A long cast cover closes the belt and motor room in a robot's forearm, and its joint must keep out dust and spray to IP65. The joint face is flat but made up of two housings, which meet in a seam across it. From the wrist axis, the face is a half circle of 64 mm radius that runs on as a strip 128 mm wide and ends 439 mm away with rounded corners; the seam lies at 120 mm. The hollows on the two sides of the joint start 11 mm or more in from the edge. Fifteen M4 screws hold it: most run 58 mm either side of the centre line or round the wrist axis, at most 90 mm apart, and one sits on the centre line at 431 mm. The cover is removed to tension belts. Quantity is 400 a year.

The seam decides this one. Two housings never line up perfectly, so the seal must be one unbroken loop, soft enough to bridge a small step. I cut it from 1.5 mm NBR sheet, to be squeezed to 1.2 mm. A cord in a groove would have to cross the seam, and a groove in the housings would have to match in both. In the one-piece cover it would not, but the cover ends 1 mm short of the housings' edge, and beside the screw holes the joint has only 2.75 mm of face on the inside and 2.75 mm on the outside, too little for a groove with sound walls.

The outline follows the joint face. The window leaves a band 12 mm wide along the sides and round the wrist, and 15 mm at the far end. On a 58 mm line, the 4.5 mm holes sit in the middle of the band with 3.75 mm of rubber on each side, so neither edge is broken through.

The fifteen screws also keep the long, floppy loop in place while the cover goes on. NBR bears belt-room grease and oil mist.

The model, in CadQuery:

```python
"""Forearm gasket. The wrist axis is at x = -740, y = 0, and the strip runs from it toward +x."""

import math
import cadquery as cq

FOREARM_L = 740
CLEAR = {3: 3.4, 4: 4.5, 5: 5.5, 6: 6.6, 8: 9, 10: 11, 12: 13.5, 16: 18}


def polar(r, angle):
    return r * math.cos(math.radians(angle)), r * math.sin(math.radians(angle))


def about(centre, spots):
    return [(centre[0] + u, centre[1] + v) for u, v in spots]


GASKET_T = 1.5
FOREARM_HALF = 64
J5_AT = (-FOREARM_L, 0)
LID_SPOTS = [(x, z) for x in (-335, -425, -515, -600) for z in (-58, 58)] + [(-309, 0)]
WRIST_LID_SPOTS = [(-665, -58), (-665, 58)] + about(J5_AT, [polar(58, angle) for angle in (90, 150, 210, 270)])
LID_END = -302
DOME_HALF = 53


def lid_outline(half, end, r):
    return (
        cq.Workplane("XY")
        .moveTo(-FOREARM_L, half)
        .threePointArc((-FOREARM_L - half, 0), (-FOREARM_L, -half))
        .lineTo(end - r, -half)
        .tangentArcPoint((end, r - half), relative=False)
        .lineTo(end, half - r)
        .tangentArcPoint((end - r, half), relative=False)
        .close()
    )


window = lid_outline(DOME_HALF - 1, LID_END - 14, 22).extrude(GASKET_T)
screw_holes = (
    cq.Workplane("XY")
    .pushPoints(LID_SPOTS + WRIST_LID_SPOTS)
    .circle(CLEAR[4] / 2)
    .extrude(GASKET_T)
)

result = (
    lid_outline(FOREARM_HALF, LID_END + 1, 22)
    .extrude(GASKET_T)
    .cut(window)
    .cut(screw_holes)
)
```
